This part closes the outer end of an underwater wing and ties a handling loop to the wing's steel. Take the spar's axis as datum; the spar's end, 25 mm high and 16 along the chord, is welded to the inner face there. The loop is 12.7 mm rod, with one leg on the datum and one 162 mm behind it. A boss, 22 mm across and 12 long, is welded to the outer face round the leg on the datum. A 3 mm gusset in the wing's plane is welded to the inner face from the spar to 150 behind. The wing's outside runs from 90 ahead to 186 behind and is 34 thick at most; its plastic skins stop 2 mm short and need protection from knocks. Hands pull the loop with up to 1 kN, and a thin cord must tie on near the trailing edge. Ten a year, in sea water.

The plate is a bumper as well as a joint, so it stands past the wing all round: 26 mm ahead of the leading edge and about 9 mm above the thickest point. A knock on deck meets steel before the skin.

Its outline is drawn round three circles, with radii of 24, 26 and 14 mm from front to back. That follows the wing's taper and leaves no corner to catch a rope or a hand.

Both legs of the loop pass through 13 mm holes and are welded there, one in line with the spar and one about 6 mm past the gusset's end, so the pull soon reaches the wing's steel from either leg. The spar's end covers the first hole from inside, so that leg is welded to its boss, and the boss to the plate. A 10 mm hole near the after end takes the cord, with 9 mm of metal round it.

It is laser-cut from 4.8 mm plate of 316, which welds to spar, gusset, boss and loop. The edges are broken for hands.

The part in CadQuery (millimetres):

```python
"""Tip plate."""

import math
import cadquery as cq

T5 = 4.76
TIP_PLATE, LASHING_HOLE = [(-92, 24), (20, 26), (204, 14)], 10
LOOP_D = 12.7
LOOP_AFT = 162


def rim(circle, angle):
    """The point at an angle on a circle (x, radius) on the x axis."""
    x, r = circle
    return (x + r * math.cos(angle), r * math.sin(angle))


def taper_outline(circles):
    """The outline that a string takes round three circles (x, radius) on the x axis."""
    first, middle, last = circles
    lean_1, lean_2 = [math.acos((r - s) / (b - a)) for (a, r), (b, s) in zip(circles, circles[1:])]
    crown = (lean_1 + lean_2) / 2
    return (
        cq.Workplane("XY")
        .moveTo(*rim(first, lean_1))
        .lineTo(*rim(middle, lean_1))
        .threePointArc(rim(middle, crown), rim(middle, lean_2))
        .lineTo(*rim(last, lean_2))
        .threePointArc(rim(last, 0), rim(last, -lean_2))
        .lineTo(*rim(middle, -lean_2))
        .threePointArc(rim(middle, -crown), rim(middle, -lean_1))
        .lineTo(*rim(first, -lean_1))
        .threePointArc(rim(first, math.pi), rim(first, lean_1))
        .close()
    )


plate = (
    taper_outline(TIP_PLATE)
    .pushPoints([(0, 0), (LOOP_AFT, 0)])
    .circle((LOOP_D + 0.3) / 2)
    .pushPoints([(TIP_PLATE[-1][0], 0)])
    .circle(LASHING_HOLE / 2)
    .extrude(T5)
)

result = plate
```
